The LED driver of a lighting drone needs a housing under the belly plate, beside the rotors' wash.

Zero is the housing's centre, with x along it, y across and z up. The driver is a potted block, 32 mm long, 23.6 mm wide and 16 mm high, and gives off about 5 W. It slides in from one end and is bonded down. Each end is closed by a 2 mm plate, 36 × 27 mm, with M2.5 screws at y = ±15, z = ±10.5. A connector in each plate reaches 3 mm inside and needs 15.8 × 7.8 mm.

The belly plate is 2 mm thick and lies on top, at z = 13.5. It covers the housing only from x = -8 to x = 20. Two M2.5 × 6 screws come down through it at x = 0, y = ±15. The housing hangs from these alone.

Rain and spray reach it, but the driver itself is sealed. Make it for 100 craft a year.

The housing has to lead heat away and offer ten threads round a through hollow. A constant section does both, so it is an extrusion in 6063, sawn to 42 mm, milled across one side, tapped in a jig and anodised. With 3 mm for each saw cut, a year needs only 4.5 m of bar, so one pressing lasts for years. The die has to be justified over that time.

The length leaves 5 mm at each end of the driver for the connectors. The floor is 2 mm thick and takes the driver's bond. The hollow is 24 mm wide at the floor, which guides the 23.6 mm block, and widens to 32 mm at mid-height.

The corners stay solid for the M2.5 threads. The upper ones are 8 mm deep, because the belly plate's screws enter there from above as well.

Nine grooves, 1.3 mm wide and 2.5 mm deep, run along the top. There are 2 mm of roof below them. Belly plate and end plates cover most of them, so the sides, the underside and the belly plate itself do most of the cooling. One side has five shallow cross grooves, 1.5 mm wide and 0.7 mm deep. The die can't form them, so they are milled after sawing.

The part in CadQuery (millimetres):

```python
"""Driver case."""

import cadquery as cq

DRIVER_SIZE = (42, 36, 27)
DRIVER_WALL = 2
DRIVER_CORNER = 6
DRIVER_GROOVES, DRIVER_GROOVE, DRIVER_PITCH, DRIVER_RIBS = 9, (1.3, 2.5), 2.6, (-4, -0.5, 3, 6.5, 10)
DRIVER_RIB = (1.5, 0.7)
SIDES = (-1, 1)


def four(x, y):
    return [(a * x, b * y) for a in SIDES for b in SIDES]


DRIVER_SCREWS = four((DRIVER_SIZE[1] - DRIVER_CORNER) / 2, (DRIVER_SIZE[2] - DRIVER_CORNER) / 2)
DRIVER_TAP = 5.5


def driver_section():
    """The finned extrusion, in y and z: outline and hollow."""
    (_, w, h), (gap, deep), c = DRIVER_SIZE, DRIVER_GROOVE, DRIVER_CORNER
    outline = [(-w / 2, h / 2), (-w / 2, -h / 2), (w / 2, -h / 2), (w / 2, h / 2)]
    for k in range(DRIVER_GROOVES):
        y = ((DRIVER_GROOVES - 1) / 2 - k) * DRIVER_PITCH
        outline += [(y + gap / 2, h / 2), (y + gap / 2, h / 2 - deep), (y - gap / 2, h / 2 - deep), (y - gap / 2, h / 2)]
    right = [(w / 2 - c, DRIVER_WALL - h / 2), (w / 2 - c, c - h / 2), (w / 2 - DRIVER_WALL, c - h / 2), (w / 2 - DRIVER_WALL, h / 2 - c - 2), (w / 2 - c, h / 2 - c - 2), (w / 2 - c, h / 2 - deep - DRIVER_WALL)]
    return outline, right + [(-y, z) for y, z in right[::-1]]


l, w, h = DRIVER_SIZE
outline, hollow = driver_section()
case = (
    cq.Workplane("YZ")
    .polyline(outline).close()
    .polyline(hollow).close()
    .extrude(l / 2, both=True)
)
ribs = (
    cq.Workplane("XY")
    .pushPoints([(x, -w / 2) for x in DRIVER_RIBS])
    .box(DRIVER_RIB[0], 2 * DRIVER_RIB[1], h)
)
case = case.cut(ribs)
for end in ("<X", ">X"):
    case = (
        case.faces(end).workplane(origin=(0, 0, 0))
        .pushPoints(DRIVER_SCREWS)
        .cboreHole(2 * 1.025, 2 * 1.25, DRIVER_TAP, DRIVER_TAP + 1)
    )
case = (
    case.copyWorkplane(cq.Workplane("XY", origin=(0, 0, h / 2)))
    .pushPoints([(0, s * DRIVER_SCREWS[-1][0]) for s in SIDES])
    .cboreHole(2 * 1.025, 2 * 1.25, DRIVER_TAP, DRIVER_TAP + 1)
)

result = case
```
